Five ink tanks ride on top of the printer's carriage, which accelerates at 5 m/s² and stops on rubber buffers. They need a rack that holds them in a row and stands up to spilt UV ink and flushing liquid.

Coordinates: x = 0 at the carriage plate's back, negative away from the mast; y = 0 in line with the mast; z = 0 on the cover's top, where the rack stands. The cover has M4 threads at x = -63, y = -100 and -8. A cable entry keeps the space beyond x = -51 occupied. The cover's edges are at x = -127 and y = -125.

Each tank is 48 (x) × 25 (y) × 96 mm plus a 10 mm cap, weighs 140 g full and has an M4 thread in its base. They stand at x = -97, from y = -105.5 in steps of 26. Under each of these threads the cover has a 10 mm hole, with room for a screw head. Their outlets face the mast, and the 3 mm tubes leave together toward positive y.

The side toward the mast will be a separate sheet, welded in. Its foot, bent toward the tanks, lies on the rack's floor, reaches to x = -71 and is held by the same two screws as the rack. 200 racks a year.

Flushing liquid would sooner or later lift paint, so I choose bare stainless 304. It is 1.5 mm sheet, laser-cut, bent, and passivated once the separate back is welded in.

The blank is a front with three folds: floor and two ends. Outside it is 72 mm deep and 137 mm long, from x = -124 to -52, which just clears the cable entry. The tanks take 129 mm of the 134 mm inside. Behind them about 19 mm stays free for the tubes, which leave by a 14 × 20 mm opening low in the end at y = 15.

Each tank is screwed down from below through its own 4.5 mm hole, so a hard stop can't throw it out. Two more holes, at x = -63, fix the rack to the cover.

The front and one end are 124 mm high, above the tanks' caps at 107.5 mm. The other end is 85 mm high, and the front carries an ear beyond it. Front and tall end each have a large window.

The model, in build123d:

```python
"""Ink tray. Stands on z = 0; the side toward the mast is welded in."""

from build123d import *

X, Y, Z = Vector(1, 0, 0), Vector(0, 1, 0), Vector(0, 0, 1)
CLEAR = {3: 3.4, 4: 4.5, 5: 5.5, 6: 6.6, 8: 9, 12: 13}
TRAY_T, TRAY_X, TRAY_Y, TRAY_H, TRAY_LOW, TRAY_EAR = 1.5, (-124, -52), (-122, 15), 124, 85, 25
TRAY_SCREWS = [(-63, -100), (-63, -8)]
TANK_X = -97
TANK_Y = [-105.5 + 26 * k for k in range(5)]


def facing(at, way, along=None):
    """A place whose z axis points along way."""
    return Location(Plane(origin=at, x_dir=along, z_dir=way))


def rod(points, way, d, length, mode=Mode.ADD):
    with Locations(*[facing(p, way) for p in points]):
        Cylinder(d / 2, length, align=(Align.CENTER, Align.CENTER, Align.MIN), mode=mode)


def pierce(points, way, d, depth):
    rod(points, way, d, depth, Mode.SUBTRACT)


def flange(start, end, out, up, t, height, ears=(0, 0), outline=None):
    """A square bend of inner radius t, which begins at the line start-end on a sheet's outer face, and the leg beyond it.

    The leg is height tall and wider than the bend by its ears; or outline gives its far corners (along the bend, height).
    """
    start, run = Vector(start), Vector(end) - Vector(start)
    along = run.normalized()
    with BuildSketch(Plane(start + up * 2 * t, x_dir=out, z_dir=out.cross(-up))) as bend:
        Circle(2 * t)
        Circle(t, mode=Mode.SUBTRACT)
        Rectangle(2 * t, 2 * t, align=Align.MIN, mode=Mode.INTERSECT)
    extrude(bend.sketch, amount=run.length, dir=along)
    outline = outline or [(run.length + ears[1], height), (-ears[0], height)]
    with BuildSketch(Plane(start + out * 2 * t, x_dir=along, z_dir=along.cross(up))) as leg:
        Polygon((-ears[0], 2 * t), (run.length + ears[1], 2 * t), *outline, align=None)
    extrude(leg.sketch, amount=t, dir=-out)


def window(plane, at, size, depth, radius=2):
    """A rounded opening, cut to both sides of plane."""
    with BuildSketch(plane) as opening:
        with Locations(*at):
            RectangleRounded(*size, radius)
    extrude(opening.sketch, amount=depth, both=True, mode=Mode.SUBTRACT)


t, (x0, x1), (y0, y1) = TRAY_T, TRAY_X, TRAY_Y
with BuildPart() as rack:
    with BuildSketch(Plane.YZ.offset(x0)):
        Polygon((y0 + 2 * t, 2 * t), (y1 - 2 * t, 2 * t), (y1 - 2 * t, TRAY_LOW), (y1 - 4 * t, TRAY_LOW), (y1 - 4 * t, TRAY_LOW + 3), (y1 + 12, TRAY_LOW + 3),
                (y1 + TRAY_EAR, TRAY_H - 4), (y1 + TRAY_EAR, TRAY_H), (y0 + 2 * t, TRAY_H), align=None)
    extrude(amount=t)
    flange((x0, y0 + 2 * t, 2 * t), (x0, y0 + 2 * t, TRAY_H), -Y, X, t, x1 - x0)
    flange((x0, y1 - 2 * t, 2 * t), (x0, y1 - 2 * t, TRAY_LOW), Y, X, t, x1 - x0)
    flange((x0, y0 + 2 * t, 2 * t), (x0, y1 - 2 * t, 2 * t), -Z, X, t, x1 - x0 - 3 * t)
    window(Plane.YZ.offset(x0), [(-36, 57)], (86, 30), t)
    window(Plane.XZ.offset(-y0), [((x0 + x1) / 2, 61)], (50, 42), t)
    window(Plane.XZ.offset(-y1), [(x1 - 11, 16)], (14, 20), t)  # for the ink tubes
    pierce([(x, y, 0) for x, y in TRAY_SCREWS + [(TANK_X, y) for y in TANK_Y]], Z, CLEAR[4], t)

result = rack.part
```
